We need the soft outer layer of a tablet case. It cushions 0.6 kg in a 1.2 m fall and peels off by hand. Datum: centre of the tablet's back, seen from behind, z towards you.

- Hard tray: 124.2 x 202.2, corners R11.1, back at z 2.3. Central ring 108 across. Oval collars 20 x 12.4 at (±49.5, ±84.5), 50° from x towards the corners, except upper left: a 13 mm lens at (-51.3, 88.7).
- Holds: slots 16 x 3 at (±45, ±52), 45° across the diagonals, 0.6 wider all round below z 1.2; a 1.2 mm rib under each side rail, at x ±65.5, z 0.2. The tray's rails, 152 long, take up the back edges of the long sides outside x ±65.5 and above z 0.2; a web up to z 1.7 ties them to its wall.
- Front frame: 127.6 x 205.6, face at z -11, with a 0.8 mm ridge. Ten clips, 11 wide, run up outside the tray's wall to z 1.3 and reach 1.6 mm out from it: at y -60, -10 and 68.5 on both sides, and x ±44 on both ends. Gate vestiges of up to 0.8 mm on the left edge, at y ±85.5.
- Cover the 14 mm socket notches at x 23 (top) and 0 (bottom); free the speakers at x -24, both ends.
- Left keys: y 20, 40, 54, z -4.5, tips x -60.6. The tray's wall has a 7.4 x 3 window at each, and stands 0.7 mm further out over 51 mm, centred on y 37.

Yearly need: 30,000.

Silicone squashes in a fall and stretches far enough to go over the frame. Compression moulding suits it, because small undercuts strip off the tool.

The corners are thickest, about 7 mm outside the tray's wall. In front, a lip stands 2.5 mm beyond the frame's face, so a fall on the face lands on rubber. It laps 5.7 mm over the frame and is grooved for the ridge.

Grooves take the ribs under the rails. Four studs with heads 0.3 mm proud button the back down, and a 0.4 mm chamfer lets a thumb press them through.

Each socket has a flap between two slits, bending at its root on the back. Its plug is 14.4 wide, to grip in the 14 mm notch, with a tapered nose to find the way in.

The key covers sit on 0.5 mm webs, 1 mm below the thick corners so that a flat knock misses them. Their plungers stop 0.5 mm short of the keys.

CAD program (CadQuery, mm):

```python
"""Skin."""

from math import radians, tan
import cadquery as cq

TABLET_W, TABLET_H, TABLET_T, TABLET_R = 120, 198, 9, 9
CAMERA_AT = (-51.3, 88.7)
JACK_X, USB_X = 23, 0
PORT_Z = -TABLET_T / 2  # sockets, speakers and keys lie halfway through the tablet
KEY_YS, KEY_L, KEY_W, KEY_PROUD = (20, 40, 54), 9, 2.4, 0.6  # power, volume down, volume up
SPEAKER_X, SPEAKER_L, SPEAKER_W = -24, 14, 3
CASE_W, CASE_H, CASE_R, BUMPER_R = 137, 214, 15, 3.5
BACK_Z, BACK_R = 4.5, 2.5
FRONT_Z, FRONT_R, LIP_W = -13.5, 7, 4  # the lip wraps over the frame and takes a fall on the face
WAIST_Z = FRONT_Z + FRONT_R
SIDE_BAND = (58, 73.5, 78.5)  # sunk band: inner edge, half length there, half length at the rim
END_BAND = (94.5, 32, 36.5)
BAND_Z, BAND_SLOPE, BAND_SUNK, BAND_R = 3.9, 5, 1, 2.3
RIB_Z, RIB_R, GRIP_Z, GRIP_L = -4, 0.8, -0.8, 81
FLAPS = ((1, JACK_X, 20.5), (-1, USB_X, 19))  # end, middle, slit to slit
FLAP_ROOT, SLIT_W = 95, 1.6
CAMERA_D = 19.5
PLUG_H, PLUG_GRIP, FLAP_CATCH = 7.5, 0.2, 0.8
PLUG_LEAD, PLUG_SLOPE = 1.2, 20  # the plug's tapered nose finds the shell's notch
KEY_GROOVE, KEY_WEB, KEY_WEB_X = 1.5, 0.5, -64.5
KEY_SUNK, KEY_RISE = 1, 1.2  # the key covers lie below the bumpers, and stand up from the floor of a scoop
PLUNGER_L = 5
PLUNGER_W = 1.8
PLUNGER_GAP = 0.5
STUD_X, STUD_Y, STUD_L, STUD_W, STUD_ANGLE = 45, 52, 16, 3, 45  # studs that button the skin into the shell
STUD_HEAD, STUD_TIP_Z, STUD_LEAD = 0.3, 0.2, 0.4  # a chamfered head that a thumb presses through
STUD_HEAD_Z = 1.2
DRAFT = 1
PLAY = 0.3
WALL = 1.8
GAP = 0.1
FLOOR_Z, FLOOR_TOP, FLOOR_R = 0.4, 2.3, 2
WALL_END, LEAD = GAP - TABLET_T, 0.6  # the frame seats on the wall; chamfer of the lead-ins
SHELL_X, SHELL_Y, SHELL_R = (size + PLAY + WALL for size in (TABLET_W / 2, TABLET_H / 2, TABLET_R))
RAIL_X, RAIL_Z, RAIL_L = 65.5, 0.2, 152
RAIL_WEB = 1.5  # ties the rail to the wall
RAIL_RIB = 1.2  # a rib under the rail holds the skin's side in
RING_FOOT_R = 54
ANCHOR_X, ANCHOR_Y, ANCHOR_ANGLE = 49.5, 84.5, 50
ANCHOR_L = 20
ANCHOR_W = 12.4
PORT_W = 14
KEY_ROOM = 0.7
FRAME_T = 2
RIDGE_IN, RIDGE_W, RIDGE_H = 0.8, 1.2, 0.8  # the skin's lip hooks over this ridge
CLIP_YS, CLIP_XS = (-60, -10, 68.5), (-44, 44)  # uneven, so that the frame goes on one way round only
CLIP_W, CLIP_T, CLIP_GAP, CLIP_END = 11, 1.4, 0.2, 1.3
FRAME_Z, FRAME_OVER = -TABLET_T - FRAME_T, CLIP_GAP + CLIP_T + GAP
GATE_Y, GATE_W, GATE_T, GATE_ROOM = 85.5, 3, 1.2, 0.8  # two gates on one long edge, and the room for their vestiges
GATES = [(-SHELL_X - FRAME_OVER, s * GATE_Y) for s in (1, -1)]
SIDES = (1, -1)
ANCHORS = [
    cq.Location((sx * ANCHOR_X, sy * ANCHOR_Y, 0), (0, 0, 1), sx * sy * ANCHOR_ANGLE)
    for sx, sy in ((1, 1), (1, -1), (-1, -1))
]
STUDS = [
    cq.Location((sx * STUD_X, sy * STUD_Y, 0), (0, 0, 1), -sx * sy * STUD_ANGLE)
    for sx in SIDES
    for sy in SIDES
]
KEYS = [(y, PORT_Z) for y in KEY_YS]
KEYS_Y, KEYS_L = (KEY_YS[0] + KEY_YS[-1]) / 2, KEY_YS[-1] - KEY_YS[0] + KEY_L + 3 * KEY_GROOVE
# on the wall, x pointing outward
CLIPS = [cq.Location((s * SHELL_X, y, 0), (0, 0, 1), 90 - 90 * s) for s in SIDES for y in CLIP_YS]
CLIPS += [cq.Location((x, s * SHELL_Y, 0), (0, 0, 1), 90 * s) for s in SIDES for x in CLIP_XS]


def slab(z0, z1, grow=0, taper=0):
    """The shell's outline, grown all round, from z0 to z1."""
    outline = (
        cq.Sketch()
        .rect(2 * (SHELL_X + grow), 2 * (SHELL_Y + grow))
        .vertices()
        .fillet(SHELL_R + grow)
        .reset()
    )
    return cq.Workplane("XY", origin=(0, 0, z0)).placeSketch(outline).extrude(z1 - z0, taper=taper)


def blocks(places, width, height, z0, z1, taper=0):
    """A drafted block at each place, of this size at z0."""
    return (
        cq.Workplane("XY", origin=(0, 0, z0))
        .pushPoints(places)
        .rect(width, height)
        .extrude(z1 - z0, taper=taper)
    )


def band(plane, inner, rim, length):
    """The sunk, sloping bands of two opposite edges, as a bar across the case."""
    edge = rim - BAND_SUNK
    edge_z = BAND_Z - (edge - inner + BACK_R) * tan(radians(BAND_SLOPE))
    half = [(inner - BACK_R, BAND_Z), (edge, edge_z), (edge, WAIST_Z)]
    return (
        cq.Workplane(plane)
        .polyline([(-x, z) for x, z in half] + half[::-1])
        .close()
        .extrude(length / 2, both=True)
        .edges()
        .filter(lambda e: abs(e.Center().z - edge_z) < GAP)
        .fillet(BAND_R)
    )


def bumpers():
    """The skin's back and its four thick corners."""
    height = BACK_Z - WAIST_Z
    part = cq.Workplane("XY", origin=(0, 0, WAIST_Z)).rect(CASE_W, CASE_H).extrude(height)
    for (inner, short, long), rim, turn in ((SIDE_BAND, CASE_W / 2, 0), (END_BAND, CASE_H / 2, 90)):
        notches = (
            cq.Workplane("XY", origin=(0, 0, WAIST_Z))
            .polyline([(inner, short), (inner, -short), (rim, -long), (rim, long)])
            .close()
            .extrude(height)
            .mirror("YZ", union=True)
            .rotate((0, 0, 0), (0, 0, 1), turn)
        )
        part = part.cut(notches)

    def at_corner(edge):
        return abs(edge.Center().x) + abs(edge.Center().y) > (CASE_W + CASE_H) / 2 - 1

    part = part.edges("|Z").filter(lambda e: not at_corner(e)).fillet(BUMPER_R)
    part = part.edges("|Z").filter(at_corner).fillet(CASE_R)
    return part.faces(">Z").edges().fillet(BACK_R)


def front_rib():
    """The rib round the skin's front, widened into a grip on each long side and a finger lip on each flap."""
    height = GRIP_Z - WAIST_Z
    foot, top = GRIP_L / 2 + height, GRIP_L / 2
    grip = (
        cq.Workplane("YZ")
        .polyline([(-foot, WAIST_Z), (foot, WAIST_Z), (top, GRIP_Z), (-top, GRIP_Z)])
        .close()
        .extrude(CASE_W / 2, both=True)
        .faces("<X or >X")
        .edges("not <Z")
        .fillet(RIB_R)
    )
    rib = (
        cq.Workplane("XY", origin=(0, 0, FRONT_Z))
        .rect(CASE_W, CASE_H)
        .extrude(RIB_Z - FRONT_Z)
        .edges("|Z")
        .fillet(CASE_R)
        .faces("<Z")
        .edges()
        .fillet(FRONT_R)
        .faces(">Z")
        .edges()
        .fillet(RIB_R)
    )
    part = grip.union(rib)
    for end, x, width in FLAPS:
        lip = (
            cq.Workplane("XY", origin=(x, end * (CASE_H / 2 - BAND_SUNK), WAIST_Z))
            .box(width, 2 * BAND_SUNK, height, centered=(True, True, False))
            .faces(">Z")
            .edges("|X")
            .fillet(RIB_R)
        )
        part = part.union(lip)
    return part


def tray():
    """The outside of the shell's floor and walls."""
    floor = slab(RAIL_Z, FLOOR_TOP).faces(">Z").edges().fillet(FLOOR_R)
    walls = slab(RAIL_Z, WALL_END, taper=DRAFT / 2).faces("<Z").edges().chamfer(LEAD)
    key_wall = blocks(
        [(WALL / 2 - SHELL_X - KEY_ROOM, KEYS_Y)], WALL, KEYS_L + 2 * WALL, RAIL_Z, WALL_END, DRAFT / 2
    )
    return floor.union(walls).union(key_wall)


def rail_room():
    """The skin's cutaway along the back edge of each long side, which the shell's glossy rail fills."""
    root, web_top = SHELL_X - WALL / 2, RAIL_Z + RAIL_WEB
    rib = RAIL_RIB / 2
    rib_tip = rib - RAIL_RIB * tan(radians(3 * DRAFT))
    return (
        cq.Workplane("XZ")
        .polyline(
            [
                (root, RAIL_Z),
                (RAIL_X - rib, RAIL_Z),
                (RAIL_X - rib_tip, RAIL_Z - RAIL_RIB),
                (RAIL_X + rib_tip, RAIL_Z - RAIL_RIB),
                (RAIL_X + rib, RAIL_Z),
                (CASE_W, RAIL_Z),
                (CASE_W, BACK_Z),
                (RAIL_X, BACK_Z),
                (RAIL_X, web_top),
                (root, web_top),
            ]
        )
        .close()
        .extrude(RAIL_L / 2, both=True)
        .mirror("YZ", union=True)
    )


def ridge():
    """The ridge round the frame's face."""
    outside = slab(FRAME_Z, FRAME_Z - RIDGE_H, -RIDGE_IN, DRAFT)
    return outside.cut(slab(FRAME_Z, FRAME_Z - RIDGE_H, -RIDGE_IN - RIDGE_W, -DRAFT))


def studs(head, z0, z1):
    """The skin's studs; the head runs from z0 to z1."""
    heads = (
        cq.Workplane("XY", origin=(0, 0, z0))
        .pushPoints(STUDS)
        .slot2D(STUD_L + 2 * head, STUD_W + 2 * head)
        .extrude(z1 - z0)
        .faces("<Z")
        .edges()
        .chamfer(STUD_LEAD)
    )
    necks = (
        cq.Workplane("XY", origin=(0, 0, z1))
        .pushPoints(STUDS)
        .slot2D(STUD_L, STUD_W)
        .extrude(FLOOR_TOP - z1)
    )
    return heads.union(necks)


def key_slots(length, width, x0, x1):
    """A slot-shaped bar at each key, from x0 to x1."""
    return (
        cq.Workplane("YZ", origin=(x0, 0, 0))
        .pushPoints(KEYS)
        .slot2D(length, width)
        .extrude(x1 - x0)
    )


skin = (
    bumpers()
    .union(band("XZ", SIDE_BAND[0], CASE_W / 2, 2 * (SIDE_BAND[2] + BACK_R)))
    .union(band("YZ", END_BAND[0], CASE_H / 2, 2 * (END_BAND[2] + BACK_R)))
    .union(front_rib())
)

# Room for shell, frame and clips; the frame's edge lies between a shoulder and the lip
lip_x, lip_y = SHELL_X - LIP_W / 2, SHELL_Y - LIP_W / 2
skin = (
    skin.cut(slab(FRAME_Z, FRONT_Z, -LIP_W))
    .faces("<Z")
    .edges(
        cq.selectors.BoxSelector(
            (-lip_x, -lip_y, FRONT_Z - GAP), (lip_x, lip_y, FRONT_Z + GAP), boundingbox=True
        )
    )
    .fillet(RIB_R)
)
skin = (
    skin.cut(tray())
    .cut(rail_room())
    .cut(slab(WALL_END, FRAME_Z, FRAME_OVER + GAP))
    .cut(ridge())
    .cut(blocks(CLIPS, 2 * FRAME_OVER, CLIP_W + 2 * PLAY, CLIP_END + PLAY, WALL_END))
)

# A pocket over each of the frame's gates
skin = skin.cut(blocks(GATES, 2 * GATE_ROOM, 2 * GATE_W, WALL_END, -TABLET_T - GATE_T - PLAY))

# Openings for ring, anchors and camera
openings = (
    cq.Workplane("XY", origin=(0, 0, BACK_Z))
    .circle(RING_FOOT_R)
    .pushPoints(ANCHORS)
    .slot2D(ANCHOR_L + PLAY, ANCHOR_W + PLAY)
    .pushPoints([CAMERA_AT])
    .circle(CAMERA_D / 2)
    .extrude(FLOOR_Z - BACK_Z)
)
skin = (
    skin.cut(openings)
    .edges(cq.selectors.NearestToPointSelector((*CAMERA_AT, BACK_Z)))
    .fillet(RIB_R)
)
skin = skin.union(studs(STUD_HEAD, STUD_TIP_Z, STUD_HEAD_Z - PLAY))

# Port flaps, each with a plug that wedges in the shell's notch, and a stub of the lip that catches on the frame
for end, x, width in FLAPS:
    slits = (
        cq.Workplane("XY")
        .pushPoints([(x + s * width / 2, end * CASE_H / 2) for s in SIDES])
        .slot2D(CASE_H - 2 * FLAP_ROOT, SLIT_W, 90)
        .extrude(-FRONT_Z, both=True)
    )
    catch = end * (SHELL_Y + FRAME_OVER - FLAP_CATCH - LIP_W)
    plug = PORT_W / 2 + PLUG_GRIP
    nose = plug - PLUG_LEAD * tan(radians(PLUG_SLOPE))
    plug_root, plug_tip = end * (SHELL_Y + PLUG_LEAD), end * (SHELL_Y - WALL)
    shoulder = plug_tip + end * PLUG_LEAD
    plugs = (
        cq.Workplane("XY", origin=(0, 0, WALL_END))
        .polyline(
            [
                (x - plug, plug_root),
                (x + plug, plug_root),
                (x + plug, shoulder),
                (x + nose, plug_tip),
                (x - nose, plug_tip),
                (x - plug, shoulder),
            ]
        )
        .close()
        .extrude(PLUG_H)
    )
    skin = skin.cut(slits).cut(blocks([(x, catch)], width, 2 * LIP_W, FRAME_Z, FRONT_Z)).union(plugs)

# Sound holes
skin = skin.cut(
    cq.Workplane("XZ")
    .center(SPEAKER_X, PORT_Z)
    .slot2D(SPEAKER_L, SPEAKER_W)
    .extrude(CASE_H / 2, both=True)
)

# Key covers on thin webs in a scoop, each with a plunger that stands just off the tablet's key
scoop_top = PORT_Z + KEY_W / 2 + KEY_GROOVE
skin = skin.cut(
    cq.Workplane("YZ", origin=(-CASE_W / 2, KEYS_Y, scoop_top + FRONT_Z / 2))
    .rect(KEYS_L + 2 * KEY_GROOVE, -FRONT_Z)
    .extrude(KEY_SUNK + KEY_RISE)
    .edges("|X")
    .fillet(KEY_GROOVE)
)
for x0, x1 in ((-CASE_W / 2, KEY_WEB_X - KEY_WEB), (KEY_WEB_X, -SHELL_X)):
    skin = skin.cut(key_slots(KEY_L + 2 * KEY_GROOVE, KEY_W + 2 * KEY_GROOVE, x0, x1))
skin = skin.union(key_slots(KEY_L, KEY_W, KEY_SUNK - CASE_W / 2, KEY_WEB_X))
skin = skin.union(key_slots(PLUNGER_L, PLUNGER_W, KEY_WEB_X, -TABLET_W / 2 - KEY_PROUD - PLUNGER_GAP))

result = skin
```
